Inside a small servo, the control board lies on ledges under the motor. Something must keep it there without rattling when the car bounces. Datum: the motor's axis at the board's upper face.

- The gap between the board and the motor's flat rear face is 1.4 mm. The face is 5.4 mm across.
- Two motor terminals and their wires hang into the gap at X −1.3, 1.8 mm to each side, and run off toward −X.
- The board is kept bare from X 0.2 to 2.5, over 4.6 mm of width, and is supported from X 1.4 on.
- A bead of silicone holds the board's other end, toward −X.
- The piece must not short the board, and must take up small differences in height.
- The piece is stuck to the board by hand before the case is closed; the board then goes onto the motor face down. 3,000 a year.

A soft, insulating spring is all that is wanted, and a block of foam is the simplest one. It is die-cut from 2 mm sheet with a self-adhesive back, which keeps it on the board while that is turned over. The 1.4 mm gap squeezes it by 30%. That leaves enough travel to make up for differences in board, ledges and motor, and presses gently on the thin board.

The outline is 2 × 4 mm. It fits the bare strip of the board and stays clear of the terminals, while the 4 mm of width stops the board from rocking. The corners are rounded to 0.5 mm. The two ends are alike, so either may point to the terminals.

The part in CadQuery (millimetres):

```python
"""Foam pad, drawn unsqueezed about its own centre, which lies at X 1.27 from the motor's axis; Z 0 is the board's upper face."""

import cadquery as cq

CORNER_R = 0.5
FOAM_T = 2
FOAM_W = 4
FOAM_L = 2

pad = (
    cq.Workplane("XY")
    .rect(FOAM_L, FOAM_W)
    .extrude(FOAM_T)
    .edges("|Z")
    .fillet(CORNER_R)
)

result = pad
```
